One crank per cable reel, 1,000 a year. It winds in 100 m of cable, and now and then drags a stuck vehicle back, which takes 11.7 N m at the spool. One hand can give about 150 N for a moment.

Zero is the end face of the spool's journal; count outward, in mm. The journal has a hexagon socket, 16.15 across flats at its mouth and 35 deep; it narrows by 0.5° a side, to 15.54 at its floor. A shoulder screw, 8 thick and 40 long, bottoms on a thread at the socket's floor; under its head lies a 1.6 washer, and the crank should keep a little end play.

The side frame surrounds the journal with a recess of 27.5 across, and its outer face is at +14. The axis is 139 above the floor, and knuckles need 35 there.

The grip, up to 26 across, turns on a second shoulder screw with an M6 thread and a locknut. The reel is used wet and gets knocked about.

With 150 N of hand force, 11.7 N m needs a radius of at least 78 mm. I take 80 mm, which leaves 46 mm between grip and floor.

Glass-filled nylon is stiff and tough enough to replace metal, and one moulding gives arm, boss and hexagon together. The arm is a channel with 2.5 mm walls, open toward the reel and stiffened by four cross ribs, so it comes out of a simple mould. It tapers from 38 mm at the hub to 28 mm at the grip, and its inner face runs 2 mm outside the frame.

A 25.5 mm boss reaches into the frame's recess without touching. From it a hexagon, 16 mm across flats at its root, fills the socket's full depth. It narrows by 0.5° a side as the socket does, to 15.38 mm at its tip, which leaves 0.16 mm of play across flats all the way down. Taken as a 16 mm bar with a 9 mm hole, it sees about 16 MPa in torsion.

The screw's seat lies at 3.1 mm. With the washer that makes 4.7 mm under a shoulder that ends at 5 mm, so 0.3 mm of play remains.

The model, in build123d:

```python
"""Crank. Stations such as JOURNAL_TO count from the spool's middle, which puts the journal's end face at 117. The model's z = 0 is the arm's inner face, 16 outside that end face, and z points outward."""

from functools import cache
from math import acos, cos, degrees, radians, sin, tan
from build123d import *

DRAFT, FINE_DRAFT = 1, 0.5
REEL_WALL, RIB = 2.5, 1.6
JOURNAL_TO = 117
DRIVE_HEX, HEX_FLOOR, CRANK_SEAT = 16, 82, 120.1  # the crank's hexagon reaches to the socket's floor at HEX_FLOOR; its shoulder screw bottoms there too, and leaves it 0.3 of end play
CRANK_BOSS_D = 25.5
CRANK_R, CRANK_IN, CRANK_HUB_OUT, CRANK_OUT, CRANK_HUB_D, CRANK_END_D, CRANK_END_T = 80, 133, 143, 149, 38, 28, 3
CRANK_RIBS, CRANK_RIB_FROM, CRANK_RIB_PITCH = 4, 28, 11
KNOB_PIN_D = 8


def lean(height, angle=DRAFT):
    return height * tan(radians(angle))


def polar(radius, angle):
    return radius * cos(radians(angle)), radius * sin(radians(angle))


def outline(corners, inset=0):
    """A polygon through (x, y) or (x, y, corner radius), moved in by inset."""
    points = [c[:2] for c in corners]
    area = sum(a[0] * b[1] - a[1] * b[0] for a, b in zip(points, points[1:] + points[:1]))
    with BuildSketch() as sketch:
        Polygon(*(points if area > 0 else points[::-1]), align=None)
        for x, y, radius in (c for c in corners if len(c) > 2):
            fillet(sketch.vertices().sort_by_distance((x, y, 0))[0], radius)
        if inset:
            offset(amount=-inset)
    return sketch.sketch


def oblong(width, height, radius=0, at=(0, 0), angle=0):
    with BuildSketch() as sketch:
        with Locations(at):
            RectangleRounded(width, height, radius, angle) if radius else Rectangle(width, height, angle)
    return sketch.sketch


def hexagon(across_flats):
    with BuildSketch() as sketch:
        RegularPolygon(across_flats / 2, 6, major_radius=False)
    return sketch.sketch


def prism(sketch, start, end, angle=0, edge=0):
    """The sketch from height start to end, narrowing by the draft angle, with the edge at its end rounded."""
    way = 1 if end > start else -1
    with BuildPart() as body:
        extrude(Pos(0, 0, start) * sketch, amount=end - start, dir=(0, 0, 1))
        if angle:
            draft([f for f in body.faces() if abs(f.normal_at().Z) < 0.01], Plane((0, 0, start), z_dir=(0, 0, way)), angle)
        if edge:
            fillet(body.faces().sort_by(Axis.Z)[-1 if way > 0 else 0].edges(), edge)
    return body.part


def turned(profile, at=(0, 0)):
    """The profile (radius, height) or (radius, height, corner radius), turned about an upright axis."""
    with BuildPart() as body:
        revolve(Plane.XZ * outline(profile), Axis.Z)
    return Pos(*at) * body.part


def post(diameter, start, end, at=(0, 0), angle=0):
    """A round boss or hole that narrows from start to end by the draft angle."""
    return turned([(0, start), (diameter / 2, start), (diameter / 2 - lean(abs(end - start), angle), end), (0, end)], at)


def crank_body(inset=0):
    """Its axis is z, the grip lies along x, and z = 0 is its inner face."""
    hub, end, top = CRANK_HUB_D / 2 - inset, CRANK_END_D / 2 - inset, CRANK_OUT - CRANK_IN - inset
    touch = degrees(acos((hub - end) / CRANK_R))
    with BuildSketch() as plan:
        with BuildLine():
            a, b = Vector(polar(hub, touch)), Vector(polar(end, touch)) + (CRANK_R, 0)
            Line(a, b), Line((a.X, -a.Y), (b.X, -b.Y))
            ThreePointArc(a, (-hub, 0), (a.X, -a.Y)), ThreePointArc(b, (CRANK_R + end, 0), (b.X, -b.Y))
        make_face()
    low = CRANK_HUB_OUT - CRANK_IN - inset
    with BuildPart() as body:
        add(prism(plan.sketch, 0, top + 1, DRAFT))
        add(Plane.XZ * prism(outline([(-CRANK_R, 0), (2 * CRANK_R, 0), (2 * CRANK_R, top), (30, top, 20), (16, low, 20), (-CRANK_R, low)]), -CRANK_R, CRANK_R), mode=Mode.INTERSECT)
        fillet([e for e in body.edges() if min(v.Z for v in e.vertices()) > 1], 3 - inset)
    return body.part


@cache
def make_crank():
    t, top, hub_top, seat = REEL_WALL, CRANK_OUT - CRANK_IN, CRANK_HUB_OUT - CRANK_IN, CRANK_SEAT - CRANK_IN
    mouth, tip, boss = JOURNAL_TO + 0.5 - CRANK_IN, HEX_FLOOR - CRANK_IN, CRANK_BOSS_D / 2
    with BuildPart() as crank:
        add(crank_body())
        add(crank_body(t), mode=Mode.SUBTRACT)
        add([prism(oblong(RIB + 0.4, CRANK_HUB_D, at=(CRANK_RIB_FROM + k * CRANK_RIB_PITCH, 0)), top, 0, DRAFT) & crank_body(t / 2) for k in range(CRANK_RIBS)])
        add(turned([(0, hub_top - 1), (boss + 0.1, hub_top - 1), (boss + 0.1 - lean(hub_top - mouth, FINE_DRAFT), mouth + 0.5), (boss - 0.7, mouth), (0, mouth)]))
        add(prism(hexagon(DRIVE_HEX), mouth, tip, FINE_DRAFT, 0.6))
        add([post(CRANK_BOSS_D - 2 * t, hub_top, seat, angle=DRAFT), post(KNOB_PIN_D + 0.9, tip, seat, angle=FINE_DRAFT)], mode=Mode.SUBTRACT)
        add(post(20, top - 1, top - CRANK_END_T, (CRANK_R, 0), 2))
        add(post(6.4, top - CRANK_END_T, top, (CRANK_R, 0)), mode=Mode.SUBTRACT)
    return crank.part


result = make_crank()
```
